Design the mast of a small indoor crane. It stands on an ash foot block, 28 mm wide and 11 mm thick, and carries the pivot of a seesaw boom. The foot has a slanted rebate for it in one side, 11 mm wide, 9 mm deep and open down to the underside. A 2.5 mm wood screw comes through from the foot's other side, at half the foot's height, and reaches 6 mm into the mast.

Datum: the foot's underside on the slewing axis, in the crane's middle plane. The mast's centre line starts 26.5 mm ahead of the axis. The pivot lies 149.5 mm ahead and 213 mm up. The boom swings in the middle plane, and the pivot pin's 14 mm flange needs a flat face 5 mm to one side of it. The pin has a spigot, 3.9 mm across and 6 mm long, tapped M2 in its end. It must be drawn tight onto its flange from the mast's other side. Stay within 16 mm of the middle plane.

A hand may push the boom sideways with 8 N before the vehicle slides. Quantity: 120 a year.

The two given points set the slope: 213 mm up over 123 mm forward is 60°, and 246 mm along the mast. Ash is stiff along its grain and glues well to the foot, so the mast is a sawn strip, 11 x 9 mm and 262 mm long, with a mitred lower end.

The worst section is where it leaves the foot: 8 N x 233 mm / 149 mm³ = 12.5 MPa, far below ash's bending strength.

The pin's seat is 4 mm wide and 6.3 mm deep. The spigot is 6 mm long, so it never bottoms and an M2 screw through the remaining 2.7 mm pulls the flange against the wood. A 1.8 mm pilot hole near the lower end takes a screw that holds the joint while the glue sets. The top has a 4 mm notch, 11 mm deep, which leaves 3 mm of wood above the seat.

CAD program (CadQuery, mm):

```python
"""Mast, drawn upright with z along its centre line.

The origin is where that line meets the foot's underside, 26.5 mm ahead of the slewing axis.
-x is the front, and the +y face takes the pin's flange, 5 mm from the crane's middle plane.
"""

from math import radians, sin, tan
import cadquery as cq

clear = {2: 2.4, 2.2: 2.7, 2.5: 2.7, 2.9: 3.4, 3: 3.2, 4: 4.5, 5: 5.5, 6: 6.4}
pilot = {2.2: 1.7, 2.5: 1.8, 2.9: 2.3, 3: 2.1}
foot_h = 11
mast_l = 262
mast_w = 11
mast_t = 9
mast_angle = 60
pivot_s = 246
notch_w = 4
notch_l = 11
mast_screw_s, mast_pilot_depth = foot_h / 2 / sin(radians(mast_angle)), 6.5
spigot_seat = 4
spigot_depth = 6.3

toe = mast_w / 2 / tan(radians(mast_angle))
notch = (
    cq.Workplane("XZ", origin=(0, 0, mast_l))
    .slot2D(2 * notch_l, notch_w, 90)
    .extrude(mast_t, both=True)
)

result = (
    cq.Workplane("XZ")
    .polyline([(-mast_w / 2, toe), (mast_w / 2, -toe), (mast_w / 2, mast_l), (-mast_w / 2, mast_l)])
    .close()
    .extrude(mast_t / 2, both=True)
    .cut(notch)
    .copyWorkplane(cq.Workplane("ZX", origin=(0, mast_t / 2, 0)))
    .moveTo(pivot_s, 0)
    .cboreHole(clear[2], spigot_seat, spigot_depth)
    .moveTo(mast_screw_s, 0)
    .hole(pilot[2.5], mast_pilot_depth)
)
```
